The upper table of a grinder swivels 45° each way on the lower one, about a vertical pin that stays in the lower table when the upper is lifted off. From the joint face between them, the lower table has a 30 mm bore 20 mm deep and the upper a 30 mm bore 18 mm deep; clamps elsewhere hold the tables together. With the clamps loose and the upper table jammed, the drive can push sideways with 1,200 N, and any play here shifts the work. We need 200 pins a year.

One pin needs two fits, because it must stay below and turn above. It is turned from C45 bar with two diameters: 30.04 mm for the lower 19.5 mm, a press fit, and 29.97 mm for the upper 16.5 mm, which leaves 0.03 mm of play for turning by hand.

Strength is no issue: 1,200 N over the 693 mm² that the pin's air hole leaves of its section is 1.7 N/mm². The diameter serves location, not load.

The pin stands 16 mm above the joint face, 2 mm less than the upper bore is deep, so the table never rests on the pin's end. The pin's shoulder needs room too: at 30.04 mm it is wider than the upper bore, and if it lay level with the joint face, a lower bore 0.1 mm too shallow would lift the table by as much. So the shoulder lies 0.5 mm below the face, and the table stays clear of it unless the lower bore is more than 0.5 mm too shallow. Both ends have a 1 mm chamfer: one starts the pressing, the other guides the heavy table on.

The lower bore is blind, and a solid pin leaves its air no way out: shut in by the press fit, the air resists the pressing and can push the pin up again. A 4 mm hole right through the pin, along its axis, lets the air out.

CAD program (build123d, mm):

```python
"""Table pivot."""

from build123d import *

HERE = Location()
PIVOT_D = 30
PIVOT_DEPTH = 20


def spun(corners, mode=Mode.ADD, at=HERE, r=0):
    """A section of (diameter, z) turned about z."""
    with BuildPart() as feature:
        with BuildSketch(Plane.XZ) as section:
            Polygon(*[(d / 2, z) for d, z in corners], align=None)
            if r:
                fillet([v for v in section.vertices() if v.X > 0], r)
        revolve(axis=Axis.Z)
    add(at * feature.part, mode=mode)


def steps(start, *lengths, mode=Mode.ADD, at=HERE, lead=0):
    """A stepped shaft or bore along z from start: (diameter, up to z), ...; lead chamfers both ends."""
    corners = []
    for d, end in lengths:
        corners += [(d, start), (d, end)]
        start = end
    (d0, z0), (d1, z1) = corners[0], corners[-1]
    if lead:
        corners = [(d0 - 2 * lead, z0), (d0, z0 + lead), *corners[1:-1], (d1, z1 - lead), (d1 - 2 * lead, z1)]
    spun([(0, z0), *corners, (0, z1)], mode, at)


with BuildPart() as pivot:
    steps(-PIVOT_DEPTH, (PIVOT_D + 0.04, -0.5), (PIVOT_D - 0.03, 16), lead=1)  # its shoulder lies below the joint face
    steps(-PIVOT_DEPTH, (4, 16), mode=Mode.SUBTRACT)  # lets the air out of the blind bore

result = pivot.part
```
